Broth is drawn from a bioreactor through a steel tube of 5 mm outside diameter and 1 mm wall, whose upper end stops 10 mm below the lid's underside; this fitting joins it to a silicone hose of 4.8 mm bore above. Taking the underside as zero, the lid is 14 mm thick with an 8.2 mm hole, and an O-ring of 8 × 1.5 mm lies in a recess in the underside, 11.9 mm wide and 1.2 mm deep, which the fitting must cover. The next fitting's axis is 22 mm away. Pushing the hose on takes about 25 N, everything touches the culture and is steamed at 121 °C, and 150 are made a year.

One turned piece of 316L passes through the lid, so below the hose the only joints are the O-ring and one weld.

A 15 mm collar, 4 mm thick, presses the seal from below. Its two spanner flats are 13 mm apart, which still covers the 11.9 mm recess. The 8 mm shank takes an M8 thread, so a standard washer and nut clamp it from above; they end 22.4 mm up, and the full shank reaches 24.1 mm. The nut also takes the push of the hose.

Below, the tube stands 2 mm deep in a 5.1 mm socket. The boss round it is 7 mm across, so its wall is close to the tube's own 1 mm and both melt evenly in welding.

The hose end tapers from 4.6 mm to a 6.2 mm crest, with a 5.4 mm neck behind it for the hose to close on. The bore is 3.5 mm from the socket to the tip.

The part in OpenSCAD (millimetres):

```openscad
// Sample nipple.

$fn = 96;

NIPPLE_D = 8;
NIPPLE_BORE = 3.5;
NIPPLE_STUB = 12;
NIPPLE_THREAD = [13, 25];
NIPPLE_H = 56;
COLLAR_D = 15;
COLLAR_T = 4;
COLLAR_FLATS = 13;
COLLAR_CHAMFER = 0.5;
WELD_SOCKET = 2;  // tubes stand in sockets to be welded
BARB_D = 6.2;  // for silicone hose of 4.8 bore
BARB_STEM = 5.4;
BARB_L = 6;
SAMPLE_D = 5;
eps = 0.01;

// Revolves a profile of [diameter, z] corners about z.
module turned(corners) {
    rotate_extrude()
        polygon([for (c = corners) [c[0] / 2, c[1]]]);
}

function barb(root, tip) =
    let (neck = tip - 2 * BARB_L)
    [
        [BARB_D, root], [BARB_D, neck],
        [BARB_STEM, neck], [BARB_STEM, tip - BARB_L],
        [BARB_D, tip - BARB_L], [BARB_D, tip - BARB_L + 1],
        [4.6, tip]
    ];

// Two spanner flats, facing y.
module flats(across, z, height) {
    for (side = [-1, 1])
        translate([0, side * (across / 2 + 2), z + height / 2])
            cube([2 * across, 4, height + 2 * eps], center = true);
}

floor_z = WELD_SOCKET - NIPPLE_STUB;
socket = SAMPLE_D + 0.1;
boss = SAMPLE_D + 2;

difference() {
    turned(concat(
        [
            [NIPPLE_BORE, floor_z], [socket, floor_z],
            [socket, -NIPPLE_STUB], [boss, -NIPPLE_STUB],
            [boss, -COLLAR_T],
            [COLLAR_D - 2 * COLLAR_CHAMFER, -COLLAR_T],
            [COLLAR_D, -COLLAR_T + COLLAR_CHAMFER],
            [COLLAR_D, 0],
            [NIPPLE_D, 0], [NIPPLE_D, NIPPLE_THREAD[1] - 0.9]
        ],
        barb(NIPPLE_THREAD[1], NIPPLE_H),
        [[NIPPLE_BORE, NIPPLE_H]]
    ));
    flats(COLLAR_FLATS, -COLLAR_T, COLLAR_T);
}
```
